- Carries the rotor of a servo motor, drives a coupling and turns a position disc. Datum: the motor's mounting face, z = 0, rearward positive.
- Coupling: 19 mm bore, 6 mm key 25 long, M6 end thread 20 deep. The shaft's tip is at z = −35; the coupling must stop at z = −5.
- Lip seal for 20 mm, from z = −2.9 to 1.6.
- Front bearing: 20 bore, z = 3.5 to 17.5, fixed both ways; a 1.2 mm circlip fits ahead of it.
- Rotor core and its end plates: 22 bore, z = 28 to 77, pressed on from the rear.
- Rear bearing: 15 bore, z = 88 to 99.
- Disc hub: 1:10 taper, 8.0 at z = 107.5, bore 7 deep, drawn on by an M3 screw that reaches to z = 106.5.
- 335 N radial at z = −17.5, 167 N axial either way, 7.16 N m, 5000 rpm. 50,000 a year.

C45 bar, turned and then ground on the fits, suits a stepped shaft with modest stress. A grinding wheel can't leave a sharp inside corner, and a corner radius of 0.3 mm would take up the whole height of the coupling's shoulder. So each ground seat has a turned undercut at the foot of its shoulder, at z = −5, 17.5, 28 and 88, 1 mm wide and 0.2 mm deep. The core's front plate is 2 mm thick and still grips the shaft over 1 mm. Bending at the front bearing is 335 N × 28 mm, or 12 MPa in 20 mm. Peak torque gives 6 MPa of shear in the 18.6 mm undercut at z = −5, before any notch effect.

One 25 mm collar, from z = 17.5 to 28, stops the front bearing on one side and the core's front plate on the other. From there the diameters fall both ways, so no pressed piece has to pass a larger diameter on its way to its seat.

Seats are 20.01 and 15.01 mm for the bearings and 22.04 mm for the core. At z = −5 a square shoulder of 19.6 mm stops the coupling. A short cone behind it leads the seal's lip up to 20 mm. The free lip is nearer 19 mm, so it meets the keyway and the shoulder's square edge first, and must go on over a thin fitting sleeve.

At 5000 rpm the lip rubs at 5.2 m/s. Plain C45 is too soft for that: the lip would wear a groove in it and leak. So the surface from z = −4 to 1 is induction-hardened to at least 55 HRC, and ground after that.

The stub ends at z = 114, 0.5 mm short of the hub's bore end, so the taper seats first. The keyway is open at the tip and 3.5 mm deep.

The part in build123d (millimetres):

```python
"""Shaft."""

from math import hypot
from build123d import *

LEAD_IN = 0.5
PITCH = {2.5: 0.45, 3: 0.5, 6: 1, 8: 1}
FRONT_BEARING, FRONT_BEARING_AT = (20, 47, 14, 28.6), 3.5
REAR_BEARING, REAR_BEARING_AT = (15, 35, 11, 21.4), 88
SHAFT_FIT = 0.01
RETAINER_AT = FRONT_BEARING_AT + FRONT_BEARING[2]
CLIP_GROOVE_D = 19
CLIP_GROOVE_W = 1.3
SHAFT_D, TIP_AT, TIP_CHAMFER = 18.99, -35, 1
SHOULDER_AT, SHOULDER_D, SEAL_LEAD = -5, 19.6, 0.8  # the coupling stops on this square shoulder; the cone behind it leads the seal's lip
KEY_W = 6
KEYWAY_W = 5.97
KEYWAY_L = 25
KEYWAY_DEPTH = 3.5
END_TAP, END_DRILL, END_SINK = 20, 24, 6.8
COLLAR_D, CORE_SEAT_D, NECK_D = 25, 22.04, 19
UNDERCUT_W, UNDERCUT_DEPTH = 1, 0.2
STUB_AT, STUB_END_AT, STUB_TAP, STUB_DRILL, STUB_SINK = 101, 114, 9.5, 11.5, 3.6
STACK_AT = 30
STACK_L = 45
BALANCE_T = 2
HUB_AT = 107.5
TAPER_D, TAPER = 8, 1 / 10  # at the hub's mouth; the centre screw draws the hub up this taper, so that it has no play


def tap_drill(d):
    return d - PITCH[d]


def half_section(points, rounded=(), radius=1):
    """A profile of (r, z) points to revolve about z; the corners listed are rounded."""
    with BuildSketch() as section:
        Polygon(*points, align=None)
        if rounded:
            fillet([v for v in section.vertices() if any(hypot(v.X - r, v.Y - z) < 1e-6 for r, z in rounded)], radius)
    return Plane.XZ * section.sketch


def annulus(outside, inside):
    with BuildSketch() as ring:
        Circle(outside / 2)
        Circle(inside / 2, mode=Mode.SUBTRACT)
    return ring.sketch


def taper_r(station):
    """The radius of the encoder's taper on the shaft and in the hub."""
    return (TAPER_D - TAPER * (station - HUB_AT)) / 2


def undercut(r, shoulder, way):
    """The foot of a shoulder, from front to rear, with room for the grinding wheel to run out; the seat lies behind the shoulder if way is 1, ahead of it if -1."""
    steps = [(r - UNDERCUT_DEPTH, shoulder), (r - UNDERCUT_DEPTH, shoulder + way * UNDERCUT_W), (r, shoulder + way * UNDERCUT_W)]
    return steps[::way]


CORE_FROM, CORE_TO = STACK_AT - BALANCE_T, STACK_AT + STACK_L + BALANCE_T + 1
# The seal's lip runs on the front journal, which is induction-hardened from z = -4 to 1 before it is ground
FRONT_JOURNAL, REAR_JOURNAL = FRONT_BEARING[0] + SHAFT_FIT, REAR_BEARING[0] + SHAFT_FIT
SHAFT_FRONT = [(SHAFT_D / 2 - TIP_CHAMFER, TIP_AT), (SHAFT_D / 2, TIP_AT + TIP_CHAMFER), *undercut(SHAFT_D / 2, SHOULDER_AT, -1), (SHOULDER_D / 2, SHOULDER_AT),
               (FRONT_JOURNAL / 2, SHOULDER_AT + SEAL_LEAD), *undercut(FRONT_JOURNAL / 2, RETAINER_AT, -1), (COLLAR_D / 2, RETAINER_AT), (COLLAR_D / 2, CORE_FROM)]
SHAFT_REAR = [*undercut(CORE_SEAT_D / 2, CORE_FROM, 1), (CORE_SEAT_D / 2, CORE_TO - LEAD_IN), (CORE_SEAT_D / 2 - LEAD_IN, CORE_TO), (NECK_D / 2, CORE_TO), (NECK_D / 2, REAR_BEARING_AT),
              *undercut(REAR_JOURNAL / 2, REAR_BEARING_AT, 1), (REAR_JOURNAL / 2, STUB_AT - LEAD_IN), (REAR_JOURNAL / 2 - LEAD_IN, STUB_AT),
              (taper_r(STUB_AT), STUB_AT), (taper_r(STUB_END_AT - LEAD_IN), STUB_END_AT - LEAD_IN), (taper_r(STUB_END_AT) - LEAD_IN, STUB_END_AT)]
KEYWAY_FLOOR = SHAFT_D / 2 - KEYWAY_DEPTH

with BuildPart() as shaft:
    revolve(half_section([(0, TIP_AT), *SHAFT_FRONT, *SHAFT_REAR, (0, STUB_END_AT)]), Axis.Z)
    with BuildSketch(Plane.XY.offset(FRONT_BEARING_AT - CLIP_GROOVE_W)):
        add(annulus(COLLAR_D, CLIP_GROOVE_D))
    extrude(amount=CLIP_GROOVE_W, mode=Mode.SUBTRACT)
    with BuildSketch(Plane.YZ.offset(KEYWAY_FLOOR)):
        with Locations((0, TIP_AT)):
            SlotOverall(2 * KEYWAY_L, KEYWAY_W, rotation=90)
    extrude(amount=KEY_W, mode=Mode.SUBTRACT)
    with Locations(Plane.XY.offset(TIP_AT).reverse()):
        CounterSinkHole(6 / 2, END_SINK / 2, END_TAP, 60)
        Hole(tap_drill(6) / 2, END_DRILL)
    with Locations((0, 0, STUB_END_AT)):
        CounterSinkHole(3 / 2, STUB_SINK / 2, STUB_TAP, 60)
        Hole(tap_drill(3) / 2, STUB_DRILL)

result = shaft.part
```
